We need 30 lids a year for a small rope winch worn on a child's forearm, where it gets wet. Heights are from the housing's foot, angles anticlockwise from straight ahead. The round housing is 27.4 mm across up to 3.7 mm, then 26.2 mm up to its top at 4.5 mm; the winch inside has a rim of 11.9 mm radius, also ending at 4.5 mm. For snap lips the housing's side has two grooves, at 92 to 124° and opposite, 0.55 mm deep, from the foot up to 1.2 mm. The lid carries the shaft's upper ball bearing, 3 x 7 x 2 mm, underside at 4.5 mm, under about 25 N sideways.

Turning the lid 12° clockwise by hand locks the unit to two tongues at 83 to 93° and opposite, 15.1 to 17.5 mm out and 1.8 to 3.5 mm up. Each tongue stands out from a post of the same height, at 68 to 83.5° and opposite, 14.5 to 18 mm out, which ends the turn. A sprung point at 114°, 16.1 mm out, reaches up to 0.7 mm. Rope entries at 133 to 161° and 208 to 236°, 17 mm out and 4.5 mm high, must stay clear. The lid also comes off the housing for rope changes.

The lid has to hold a bearing, lock by a twist and still come off its housing. I print it in PA12, which is springy enough for snap lips and needs no mould. The bearing seat is then reamed from below to 7.02 mm, leaving 0.02 mm for retaining compound. Neither PA12 nor the bearing's stainless ring makes that cure, so both faces get its activator first.

The roof rises from 5.3 mm at the rim to 7.2 mm in the middle, so the bearing fits inside with an 11 mm recess above it for a cover. A shallow ring groove clears the winch's rim by 0.2 mm.

Two wings reach out to 19 mm radius. They are the finger grips, and each has a slot that slides over a tongue, with a sloped entry and 0.25 mm of play at the sides. A cone 0.5 mm deep under one wing takes the sprung point, so the lock clicks. Inside each wing a lip bites 0.35 mm into the housing's side; prising the lid up releases it. The rim and one wing are cut back to pass the rope entries through the whole 12°.

CAD program (CadQuery, mm):

```python
"""Winch cap. Lid of the winch unit. It snaps onto the housing, is prised off to change a rope, and turns: its wings twist over the two tongues and click in.
z = 0 lies 4.4 mm below the housing's foot, and x points straight ahead."""

import math
import cadquery as cq

PLAY = 0.25  # running clearance on printed faces
SMALL_BEARING = (3, 7, 2)
BOND = 0.02
CAP_D, CAP_BLEND, WING_R, WING_ARC, PLUG_D, TWIST = 28, 0.4, 19, (84, 118), 10.7, 12
HOUSING_D, HOUSING_BORE, HOUSING_Z, CAP_RIM, CAP_TOP = 27.4, 24.4, (4.4, 8.9), 9.7, 11.6
WING_Z, CAP_LIP, CAP_LIP_ARC, CAP_LIP_TOP = 4.7, 0.35, (94, 110), 5.45
DETENT_R = (14.2, 18)
DETENT_AT = 114
DETENT_BITE = 0.4
RIM_Z = (5.4, 8.9)
RIM_IN = 9.7
RIM_PLAY = 0.2
ROPE_WAYS = ((25, 1), (-16, -1))  # heading of each rope, and the side of the winch that it meets
FINGER_BEARINGS = (2.2, 8.9)
FAR = 60


def about(width, middle=0):
    return middle - width / 2, middle + width / 2


def turned(body, degrees):
    return body.rotate((0, 0, 0), (0, 0, 1), degrees)


def barrel(d, z):
    """A cylinder between two heights."""
    return cq.Workplane("XY", origin=(0, 0, z[0])).circle(d / 2).extrude(z[1] - z[0])


def spun(profile):
    """A body of revolution from corners (diameter, z)."""
    return cq.Workplane("XZ").polyline([(d / 2, z) for d, z in profile]).close().revolve(360, (0, 0, 0), (0, 1, 0))


def seat(d, z, lead):
    """A bore from its mouth at z[0] to z[1], with a lead-in."""
    return spun([(0, z[0]), (d + 2 * lead, z[0]), (d, z[0] + lead), (d, z[1]), (0, z[1])])


def sector(r, angles, z):
    """A part of a ring."""
    ring = (
        cq.Workplane("XZ")
        .moveTo(sum(r) / 2, sum(z) / 2)
        .rect(r[1] - r[0], z[1] - z[0])
        .revolve(angles[1] - angles[0], (0, 0, 0), (0, 1, 0))
    )
    return turned(ring, angles[0])


def polar(r, degrees):
    return r * math.cos(math.radians(degrees)), r * math.sin(math.radians(degrees))


TONGUE = (15.1, 17.5), (WING_ARC[0] - 1, WING_ARC[0] + 9), (6.2, 7.9)
DETENT = (*polar(sum(DETENT_R) / 2, DETENT_AT), 0)
CAP_SKIRT_D, CAP_SKIRT_Z = 26.4, 8.1
BEARING_D = SMALL_BEARING[1] + BOND
BEARING_H = SMALL_BEARING[2]

high = FINGER_BEARINGS[1]
cap = spun([(0, CAP_SKIRT_Z), (CAP_D, CAP_SKIRT_Z), (CAP_D, CAP_RIM), (CAP_D - 1, CAP_RIM), (PLUG_D + 1.5, CAP_TOP), (0, CAP_TOP)])

corners = [polar(r, a) for r, a in ((WING_R, WING_ARC[1]), (13, WING_ARC[1] + 12), (13, WING_ARC[0]), (WING_R, WING_ARC[0]))]
wing = (
    cq.Workplane("XY", origin=(0, 0, WING_Z))
    .moveTo(*corners[0])
    .lineTo(*corners[1])
    .lineTo(*corners[2])
    .lineTo(*corners[3])
    .threePointArc(polar(WING_R, sum(WING_ARC) / 2), corners[0])
    .close()
    .extrude(CAP_RIM - WING_Z)
    .edges("|Z")
    .edges(cq.selectors.NearestToPointSelector((*corners[0], (WING_Z + CAP_RIM) / 2)))
    .fillet(4)
)
for side in (0, 180):
    cap = cap.union(turned(wing, side))
rim = cap.faces("|Z").faces(">Z[-2]").val()
cap = cap.newObject(rim.outerWire().Edges()).fillet(CAP_BLEND)

slot_r = (TONGUE[0][0] - PLAY, TONGUE[0][1] + PLAY)
slot = sector(slot_r, (TONGUE[1][0], TONGUE[1][1] + 1), (TONGUE[2][0] - 0.1, TONGUE[2][1] + PLAY))
# the tongue's lead-in
lead_in = turned(
    cq.Workplane("YZ", origin=(slot_r[0], 0, 0))
    .polyline([(-0.1, TONGUE[2][0]), (-0.1, TONGUE[2][0] - 0.45), (0.9, TONGUE[2][0] - 0.1), (0.9, TONGUE[2][0])])
    .close()
    .extrude(slot_r[1] - slot_r[0]),
    WING_ARC[0],
)
for side in (0, 180):
    cap = cap.cut(turned(slot, side)).cut(turned(lead_in, side))

detent = spun([(0, WING_Z), (2, WING_Z), (0.5, WING_Z + DETENT_BITE + 0.1), (0, WING_Z + DETENT_BITE + 0.1)])
cap = cap.cut(detent.translate(DETENT))
cap = cap.cut(barrel(HOUSING_D + 0.2, (0, CAP_SKIRT_Z)))

lip = sector((HOUSING_D / 2 - CAP_LIP, CAP_D / 2), CAP_LIP_ARC, (WING_Z, CAP_LIP_TOP))
for side in (0, 180):
    cap = cap.union(turned(lip, side))
cap = cap.cut(spun([(0, WING_Z), (HOUSING_D + 0.1, WING_Z), (HOUSING_D - 2 * CAP_LIP, WING_Z + 0.55), (0, WING_Z + 0.55)]))

cap = cap.cut(barrel(CAP_SKIRT_D, (0, HOUSING_Z[1])))
cap = cap.cut(sector((RIM_IN - 0.5, HOUSING_BORE / 2), (0, 360), (0, RIM_Z[1] + RIM_PLAY)))
for turn, side in ROPE_WAYS:
    boss = about(30, turn + side * 122)
    cap = cap.cut(sector((12.5, 17.2), (boss[0] - TWIST, boss[1]), (0, HOUSING_Z[1])))  # clears the rope entry through the twist
cap = cap.cut(seat(BEARING_D, (high, FAR), lead=0.2))
cap = cap.cut(barrel(PLUG_D + 0.3, (high + BEARING_H, FAR)))

result = cap
```
